- Arms that stand out from the top of a welded aluminium tower, in pairs. Between the two arms of a pair hangs the head of a push rod.
- Datum: the tower's side face, at the arm's mid-height. The tower's top members are 40 mm high.
- The rod's hanger fills the 120 mm between the arms. It reaches from 35 to 95 mm out, and is held by two M8 screws through each arm, 55 and 75 mm out.
- A 40 mm square cross tie joins the arms beyond the hanger.
- The rod pushes or pulls with up to 2,500 N, shared by the two arms.
- Spray and rain.
- Yearly need: 20.

An arm carries 1,250 N at 65 mm, so its root sees 81 N m. Aluminium tube 40 × 40 × 2 mm has 3,470 mm³ there, which makes 23 MPa beside the weld. It matches the height of the tower's top and is welded straight to it.

The length is 150 mm. That puts a 40 mm tie at the very end, from 110 to 150 mm out, with 15 mm between it and the hanger.

The two M8 screws cross the tube from side to side. Tightened on bare 2 mm walls, they would pull them in. So the holes are 12.2 mm, large enough for a crush tube round each screw. They lie at mid-height, where bending hardly feels them. The arm is sawn, then drilled in a jig.

CAD program (OpenSCAD, mm):

```openscad
// Outrigger.

$fn = 96;

SIDES = [-1, 1];  // port, starboard
TUBE = 40;
HALF = TUBE / 2;
TUBE_WALL = 2;
TUBE_R = 4;
CRUSH_TUBE_D = 12;  // welded in wherever a bolt passes a tube
ROD_Y = 435;
HANGER_SCREWS = 20;
RAMP_Y = 370;
OUTRIGGER_L = 150;
eps = 1;

module rounded_square(w, r) {
    offset(r = r) square(w - 2 * r, center = true);
}

module section() {
    difference() {
        rounded_square(TUBE, TUBE_R);
        rounded_square(TUBE - 2 * TUBE_WALL, TUBE_R - TUBE_WALL);
    }
}

// A sawn length along x from 0.
module bar(length) {
    rotate([90, 0, 90]) linear_extrude(length) section();
}

// A bore along y for a crush tube, through both walls.
module sleeved(x) {
    translate([x, -HALF - eps, 0])
        rotate([-90, 0, 0])
            cylinder(d = CRUSH_TUBE_D + 0.2, h = TUBE + 2 * eps);
}

difference() {
    bar(OUTRIGGER_L);
    for (d = SIDES)
        sleeved(ROD_Y - RAMP_Y + d * HANGER_SCREWS / 2);
}
```
